Between a geared stepper's shaft and a small robot's wheel sits this coupling, which pupils push on by hand. Taking the shoulder where the shaft's flats begin as zero, the 5 mm shaft runs 6 mm outward with flats 2.9 to 3.0 mm apart, and the gearbox lies 2.5 mm inward. The wheel's hexagonal hole, 8.6 mm across flats, spans from 1.1 to 8.5 mm and must not slip off either way. It passes 0.034 N m, sees 15 N sideways at the rim, 27 mm from the axis, and is warmed by the motor. The robots use 400 a year.

The shaft's flats vary by 0.1 mm, more than a plain printed bore can grip. The bore is therefore loose, 3.1 mm across its flats, with one crush rib on each side, 2.8 mm apart. A second version at 2.7 mm serves loose prints.

The piece is PETG for the motor's warmth, printed solid with its head on the bed and the bore upright. The bore is 6.8 mm deep, so the insert seats on the shoulder before the shaft bottoms.

Outside is a hexagon 8.5 mm across, with four short ribs that centre the wheel. An 11.6 mm head stops the wheel outside and two 0.3 mm barbs stop it inside. The barbs sit on tongues 0.9 mm thick and about 8 mm long, which strain by 0.6% as the wheel passes. They bend across the layers, so they are rooted 0.4 mm deep in the head, on chamfered feet.

CAD program (CadQuery, mm):

```python
"""Hub insert. Holds the wheel between its head and two barbs. Origin on the axis, in the end that meets the shaft's shoulder."""

import math

import cadquery as cq

SIDES = (1, -1)  # the two opposite sides, along y
PRESS = 0.08  # interference of a pressed seat
LEAD_IN = 0.4  # length of the taper that starts each rib in the bore
LAYER = 0.2
CATCH_GAP = 0.6  # slit behind a catch
RIB_R = 0.6  # radius of the ribs, in the bore and on the hexagon
TIP_ROOM = 0.8
TRACK = 95
RIM_W = 6.8
HUB_W = 7.4
INSERT_AF, HEX_RIB_L = 8.6, 2  # hexagon that drives the wheel, and four ribs that centre it
INSERT_PLAY = 0.1  # across the hexagon and across the shaft
INSERT_GRIPS = (2.8, 2.7)  # between the two ribs on the shaft's flats, in the kit's two sizes; the first is fitted
INSERT_HEAD_D, INSERT_HEAD_H, INSERT_CROWN = 11.6, 1, 0.6
TONGUE_W, TONGUE_T, TONGUE_SLIT = 3.4, 0.9, 0.4  # two catches behind the wheel
TONGUE_SINK, TONGUE_FOOT = 0.4, 0.2  # a catch bends across the layers, so it is rooted deep in the head, on a chamfered foot
BARB, BARB_L, BARB_PLAY = 0.3, 1.2, 0.3
EAR_T = 0.8
SHAFT_D = 5
SHAFT_L = 10
FLATS = 3
FLATS_L = 6
BODY_X = 38.2


def block(x, y, z):
    """A box between the limits x, y and z."""
    center = (sum(x) / 2, sum(y) / 2, sum(z) / 2)
    return cq.Workplane("XY", origin=center).box(abs(x[1] - x[0]), abs(y[1] - y[0]), abs(z[1] - z[0]))


grip = INSERT_GRIPS[0]

shank = (TRACK - RIM_W) / 2 + HUB_W - (BODY_X + EAR_T + SHAFT_L - FLATS_L)
flat, catch, depth = INSERT_AF / 2, shank - HUB_W - BARB_PLAY, FLATS_L + TIP_ROOM

head = (
    cq.Workplane("XY", origin=(0, 0, shank))
    .circle(INSERT_HEAD_D / 2)
    .extrude(INSERT_HEAD_H)
    .faces(">Z")
    .edges()
    .chamfer(INSERT_CROWN)
)
hex_ribs = (
    cq.Workplane("XY", origin=(0, 0, shank - HEX_RIB_L))
    .polarArray(flat + PRESS / 2 - RIB_R, 30, 360, 6)
    .circle(RIB_R)
    .extrude(HEX_RIB_L)
)
hub = (
    cq.Workplane("XY")
    .polygon(6, (2 * flat - INSERT_PLAY) / math.cos(math.radians(30)))
    .extrude(shank)
    .union(head)
    .union(hex_ribs)
)

# blind bore for the 28BYJ-48 shaft, 5 mm with flats 2.9 to 3 apart; a crush rib bears on each flat
bore = (
    cq.Workplane("XY")
    .circle((SHAFT_D + INSERT_PLAY) / 2)
    .extrude(depth)
    .intersect(block((-SHAFT_D, SHAFT_D), (-(FLATS + INSERT_PLAY) / 2, (FLATS + INSERT_PLAY) / 2), (0, depth)))
)
hub = hub.cut(bore).faces("<Z").edges().chamfer(0.3)
for s in SIDES:
    rib = (
        cq.Workplane("XZ", origin=(0, s * (grip / 2 + RIB_R), 0))
        .polyline([(0, 1 - LEAD_IN), (RIB_R / 2, 1 - LEAD_IN), (RIB_R, 1), (RIB_R, depth), (0, depth)])
        .close()
        .revolve(360, (0, 0, 0), (0, 1, 0))
    )
    hub = hub.union(rib)

room, face, back, root = TONGUE_W / 2 + TONGUE_SLIT, flat - 0.1, flat - 0.1 - TONGUE_T, shank + TONGUE_SINK
tongue = [
    (back, catch - BARB_L), (face, catch - BARB_L), (flat + BARB, catch - 2 * LAYER), (flat + BARB, catch), (face, catch),
    (face, root - TONGUE_FOOT), (face + TONGUE_FOOT, root), (back - TONGUE_FOOT, root), (back, root - TONGUE_FOOT),
]
for s in SIDES:
    hub = (
        hub
        .cut(block((-room, room), (s * (back - CATCH_GAP), s * (flat + CATCH_GAP)), (0, shank)))
        .cut(block((-room, room), (s * (back - CATCH_GAP), s * (face + TONGUE_SLIT)), (shank, root)))
        .union(cq.Workplane("YZ").polyline([(s * y, z) for y, z in tongue]).close().extrude(TONGUE_W / 2, both=True))
    )

result = hub
```
